Holds the six power contacts of a 200 V servo motor where the cable's plug meets them.

- Datum: height from the shaft axis; depth from the rear face of the connection board, which stands square to the shaft.
- Contacts: 2 x 0.6 mm blades at 3.8 mm pitch, centred at depth 4.4. In order they are earth, W, V, U and two idle brake contacts. Tops at height 36.9, the earth's at 37.4. Their tails run to the board at height 25.6 and are soldered there.
- Plug: its contacts need 2 mm before and behind each blade. It enters by a 25.4 x 8 mm window centred at depth 3.4.
- Over the socket lies a bracket with a bore of 37.5 mm radius.
- Above height 31.5, soldered pins stand 0.7 mm out of the board.
- Epoxy is later poured round the socket, to depth 7.6 and to 0.1 mm below its rim, over the pins and the tails' solder joints; a dummy plug keeps it out of the well. The epoxy takes the plug's push.
- 60,000 a year; resin and winding run at about 110 °C.

Six contacts, three of them live, must keep their pitch through soldering and potting, so they are moulded into one body of PBT-GF30 V0.

- The floor is 1.6 mm thick, from height 28 to 29.6, and lies against the board. The tails pass about 2 mm below it, which leaves them open to the soldering iron.
- Above the floor the shroud stands 1 mm off the board and so clears the 0.7 mm pin ends.
- Walls are 1 mm. The well is 24.4 x 5 mm and leaves at least 2 mm on both sides of the blades, even at its drafted floor.
- The body is 26.4 mm wide, wider than the window, so its end walls lie partly under the bracket.
- Its rim follows the bracket's bore with 0.2 mm of play.
- A 0.4 mm chamfer round the well leads the plug in. Draft is 0.6 degrees.

CAD program (CadQuery, mm):

```python
"""Power socket."""

import cadquery as cq

MOULD_DRAFT = 0.6
FRAME_BORE = 75
BOARD_T = 1.6
RING_BOARD_Z = -64
RING_BOARD_BACK = RING_BOARD_Z - BOARD_T
BLADE_W, BLADE_T, BLADE_PITCH, BLADE_Z = 2, 0.6, 3.8, -70
BLADES = [(k - 2.5) * BLADE_PITCH for k in range(6)]
SOCKET_W, SOCKET_L, SOCKET_WALL, SOCKET_PLAY, WELL_LEAD_IN = 26.4, 8, 1, 0.2, 0.4
SOCKET_Y, SOCKET_FLOOR, SOCKET_STANDOFF = 28, 1.6, 1


def rounded_rect(width, length, radius):
    return cq.Sketch().rect(width, length).vertices().fillet(radius)


def blades_in_socket():
    """The socket's z is height, 0 at the underside of its floor, 28 above the shaft axis; its y is depth from the board's rear face."""
    return [(x, RING_BOARD_BACK - BLADE_Z) for x in BLADES]


def power_socket_body():
    # the floor lies against the board
    floor = (
        cq.Workplane("XY", origin=(0, SOCKET_L / 2, 0))
        .placeSketch(rounded_rect(SOCKET_W, SOCKET_L, SOCKET_WALL))
        .extrude(SOCKET_FLOOR)
    )
    # the shroud clears the ends of the bobbin's pins
    shroud = (
        cq.Workplane("XY", origin=(0, (SOCKET_L + SOCKET_STANDOFF) / 2, SOCKET_FLOOR))
        .placeSketch(rounded_rect(SOCKET_W, SOCKET_L - SOCKET_STANDOFF, SOCKET_WALL + 0.2))
        .extrude(FRAME_BORE / 2 - SOCKET_Y, taper=MOULD_DRAFT)
    )
    # its rim follows the rear bracket's bore
    bore = (
        cq.Workplane("XZ", origin=(0, 2 * SOCKET_L, -SOCKET_Y))
        .circle(FRAME_BORE / 2 - SOCKET_PLAY)
        .extrude(4 * SOCKET_L)
    )
    return floor.union(shroud).intersect(bore)


top = FRAME_BORE / 2 - SOCKET_Y
# the well leaves 2 mm before and behind the blades for the plug's contacts
well = (
    cq.Workplane("XY", origin=(0, (SOCKET_L + SOCKET_STANDOFF) / 2, top))
    .placeSketch(rounded_rect(SOCKET_W - 2 * SOCKET_WALL, SOCKET_L - SOCKET_STANDOFF - 2 * SOCKET_WALL, 0.5))
    .extrude(SOCKET_FLOOR - top, taper=MOULD_DRAFT)
)
socket = power_socket_body().cut(well)

rim = socket.faces(">Z").val().innerWires()[0]
socket = socket.newObject(rim.Edges()).chamfer(WELL_LEAD_IN)

# the blades pass through the floor
slots = cq.Workplane("XY").pushPoints(blades_in_socket()).rect(BLADE_W, BLADE_T).extrude(top / 2)

result = socket.cut(slots)
```
